- Holds a plastic guide bush down on the end of a finished vacuum interrupter. If the stem is pulled out too far in handling, the bush is pushed outward and this part must keep it in.
- Datum: the end cap's outer face, z = 0.
- Bush: flange 46 mm across, top face at z = 5.2, which may vary by a few tenths and must never be loose. Above the flange a 38.4 mm step rises to z = 5.7, then a narrower neck.
- Fixed to: a stainless ring on the cap, 53.1 mm outside, from z = 0 to 2. Six ribs of the bush lie in notches of that ring, at 60°.
- The bottle is already sealed and the plastic is in place, so no furnace and little heat.
- Damp indoor air; live at 12 kV with the cap.
- 20,000 a year.

It has to reach over the bush and down to the ring, so it is an inverted cup, drawn from 0.8 mm stainless 304L. Nothing needs coating in damp air.

The cup is 55 mm outside, and its 53.4 mm inside slips over the 53.1 mm ring. A 39 mm hole clears the bush's step by 0.3 mm all round and still covers 3.5 mm of the flange.

It is 5.6 mm high, so with its floor resting on the flange the skirt ends 0.4 mm above the cap. That gap makes it seat on the bush first, even if the bush is a few tenths low. The skirt still overlaps the ring by 1.6 mm, enough for welding through its side.

Six laser spots, placed between the ribs, fix it while it is pressed down. They put in little heat and keep it away from the plastic. The skirt stands 0.15 mm off the ring, or up to 0.3 mm on one side, and a spot through 0.8 mm sheet surely bridges only about a tenth of the sheet, 0.08 mm. So the fixture must also press the skirt against the ring at each spot. The outer corner has a 2 mm radius.

The model, in OpenSCAD:

```openscad
// Retainer, drawn as a cup open upward, with its floor's outer face at z = 0.
// It is fitted the other way up, with that face 6 mm above the end cap.

$fn = 180;

RETAINER_D = 55;
RETAINER_H = 6;
RETAINER_T = 0.8;
RETAINER_R = 2;
RETAINER_HOLE = 39;
RETAINER_GAP = 0.4;  // under its rim, so that it always seats on the bush

d = RETAINER_D;
h = RETAINER_H - RETAINER_GAP;
t = RETAINER_T;
r = RETAINER_R;
hole = RETAINER_HOLE;

eps = 0.01;

// Half section of a cylinder whose lower edge is rounded.
module half_section(radius, height, fillet_r) {
    hull() {
        square([radius - fillet_r, height]);
        translate([0, fillet_r]) square([radius, height - fillet_r]);
        translate([radius - fillet_r, fillet_r]) circle(fillet_r);
    }
}

difference() {
    rotate_extrude()
        difference() {
            half_section(d / 2, h, r);
            translate([0, t]) half_section(d / 2 - t, h - t + eps, r - t);
        }
    if (hole)
        translate([0, 0, -eps]) cylinder(d = hole, h = h + 2 * eps);
}
```
